Two identical bushes carry the hardened 1.98 mm journals of an intermediate gear in a hobby servo, so 60,000 are needed a year. Measured from each bush's face on the gear side, where a 4 mm steel washer rubs, the journal reaches in at least 1.75 mm and ends in a 0.15 mm chamfer; one bush is pressed into a 5.92 mm bore in aluminium, 1.8 mm deep, the other into the same bore in glass-filled nylon, 2.1 mm deep. The harder-worked bush takes 240 N when the servo stalls and 60 N in continuous use, at up to 830 rpm, in grease.

The load is high for so small a journal and the speed is low, which suits greased phosphor bronze. A ball bearing of this outside diameter would have far less static capacity. The bush is turned from bar, knurled outside and reamed.

It is 1.9 mm long with a 2 mm bore, giving 0.02 mm of play. After the chamfers, 1.45 mm of bore carries the journal: 240 / (1.98 x 1.45) = 84 MPa at stall and about 21 MPa in continuous use. The first is acceptable for short stalls only.

The knurl measures 6 mm over its crests, 0.08 mm more than the bore it is pressed into, so it bites into nylon as well as aluminium. Chamfers of 0.15 mm at every edge lead the bush into its seat and the journal into the bush.

CAD program (CadQuery, mm):

```python
"""Rear bush."""

import cadquery as cq

bore, bush_d, bush_l = 2, 6, 1.9
SMALL_CHAMFER = 0.15

bush = (
    cq.Workplane("XY")
    .circle(bush_d / 2)
    .circle(bore / 2)
    .extrude(bush_l)
    .edges("%CIRCLE")
    .chamfer(SMALL_CHAMFER)
)

result = bush
```
